This is the top half of a farm drone's body, below its battery lid. Take z = 0 at the arms' plane, where it joins the bottom half, 374 mm across.

- Six 60 mm arm tubes lie in that plane, every 60° from +X, starting at radius 275; each has a 65 mm sleeve collar inside at radius 154 to 172. From the collar the sleeve runs out to the tube at 56.6 mm, and this part is glued to it.
- The lid closes over a flat face at z = 50, and is 350 mm across there.
- A lip seal 5 mm wide, inner radius 144.5, is stuck to that face. Under it a 1 mm hoop, 295 mm across, stands on the frame and is glued to the rim.
- A round battery tray, 272 mm across, must lift out through the top.
- Two M3 hinge screws pass at (±15, 164), and a latch post 5.5 mm thick at (0, -157.5). Both are backed by metal underneath.

The seal pushes with 11 N all round. Arm loads go elsewhere. It lives outdoors in spray and sun. We need 200 a year without expensive tooling.

Two things set this part: a flat, stiff seat for the seal, and an opening that passes the tray. I form it from ASA with a 1.6 mm wall, rout it and paint it. Forming suits a large, lightly loaded skin at 200 a year.

The opening is 288 mm across. That leaves 8 mm round the 272 mm tray and ends 0.5 mm inside the seal, so the seal is supported over its full width. The hoop beneath keeps the 1.6 mm rim from sagging there. The rim runs flat from there to radius 175, which puts the hinge screws and latch post outside the seal. Rain can reach their holes there, so the metal beneath must be sealed to the rim.

From the rim the side widens to 374 mm at the joint. Each arm socket is a half-round that flares from the 60 mm tube to a radius of about 41 mm at the side, clear of the collar, with a 20 mm blend into the side. Seen from below, everything opens toward the joint, so the part comes off its tool without loose pieces.

The hinge holes are 3.4 mm, for adjustment. The post's hole is 5.8 mm, so the post stands on the metal beneath and does not squeeze the plastic.

CAD program (build123d, mm):

```python
"""Upper shell."""

import functools
import math
from build123d import *

ARMS = 6
M3_CLEAR = 3.4
SHELL_WALL = 1.6
BODY_R, RIM_R, RIM_Z = 187, 175, 50
BELLY_R, BELLY_Z = 120, -68
BULGE = ((155, -62), (179, -38))
BODY_SLOPES = (0, 24, 66, 90, 117, 128)  # of the side at belly, bulge, waist, rim and above it
SOCKET_END, SOCKET_ROOT, SOCKET_ROOT_R, SOCKET_BLEND = 275, 160, 46, 20
OPENING_R, SEAM, MOUTH_GAP = 144, 0.16, 0.1  # the opening under the lid, and the glue lines between the halves and at the arms
RIM_SCREW_Y = 164
RIM_SCREW_X = 15
LATCH_Y = -157.5
KEEPER_SEAT = 5.8
ARM_D = 60
SOCKET_MOUTH = SOCKET_END - MOUTH_GAP
SIDES = (-1, 1)


def polar(r, bearing, across=0):
    a = math.radians(bearing)
    return (r * math.cos(a) - across * math.sin(a), r * math.sin(a) + across * math.cos(a))


HINGE_HOLES = [(i * RIM_SCREW_X, RIM_SCREW_Y) for i in SIDES]
KEEPER_AT = (0, LATCH_Y)


def holes(*groups):
    """Circles for a sketch, from groups of (places, diameter)."""
    with BuildSketch() as sketch:
        for places, d in groups:
            with Locations(*places):
                Circle(d / 2)
    return sketch.sketch


def inset_line(line, inset, count):
    """The line that runs beside a spline, so far to its left."""
    if not inset:
        return line
    spots = [line @ (k / count) + (line % (k / count)).rotate(Axis.Z, 90) * inset for k in range(count + 1)]
    return Edge.make_spline(spots, [line % 0, line % 1])


def body_section(inset=0):
    """Half of the body's section, from the belly to above the rim."""
    spots = ((BELLY_R, BELLY_Z), *BULGE, (BODY_R, 0), (RIM_R, RIM_Z), (RIM_R - 14, RIM_Z + 22))
    side = inset_line(Edge.make_spline([Vector(p) for p in spots], [Vector(polar(1, a)) for a in BODY_SLOPES]), inset, 24)
    with BuildSketch() as sketch:
        with BuildLine():
            add(side)
            Polyline(side @ 1, (0, (side @ 1).Y), (0, (side @ 0).Y), side @ 0)
        make_face()
    return sketch.sketch


@functools.cache
def hull(inset=0):
    """The body with its six flared sockets, solid; with an inset, the room inside it."""
    with BuildPart() as socket:
        with BuildSketch():
            with BuildLine():
                flare = TangentArc((SOCKET_MOUTH, ARM_D / 2 - inset), (SOCKET_ROOT, SOCKET_ROOT_R - inset), tangent=(-1, 0))
                Polyline(flare @ 1, (SOCKET_ROOT, 0), (SOCKET_MOUTH, 0), flare @ 0)
            make_face()
        revolve(axis=Axis.X)
    with BuildPart() as body:
        with BuildSketch(Plane.XZ):
            add(body_section(inset))
        revolve(axis=Axis.Z)
        with PolarLocations(0, ARMS):
            add(socket.part.rotate(Axis.X, -90))
        roots = [e for e in body.edges().filter_by(GeomType.BSPLINE) if all(abs((e @ t).Z) < SOCKET_ROOT_R for t in (0, 0.5, 1))]
        fillet(roots, SOCKET_BLEND + inset)
        split(bisect_by=Plane.XY.offset(RIM_Z - inset), keep=Keep.BOTTOM)
    return body.part


@functools.cache
def whole_shell():
    return hull() - hull(SHELL_WALL)


with BuildPart() as shell:
    add(whole_shell())
    split(bisect_by=Plane.XY.offset(SEAM / 2), keep=Keep.TOP)
    with BuildSketch(Plane.XY.offset(RIM_Z)):
        Circle(OPENING_R)
        add(holes((HINGE_HOLES, M3_CLEAR), ([KEEPER_AT], KEEPER_SEAT)))
    extrude(amount=SHELL_WALL + 1, both=True, mode=Mode.SUBTRACT)

result = shell.part
```
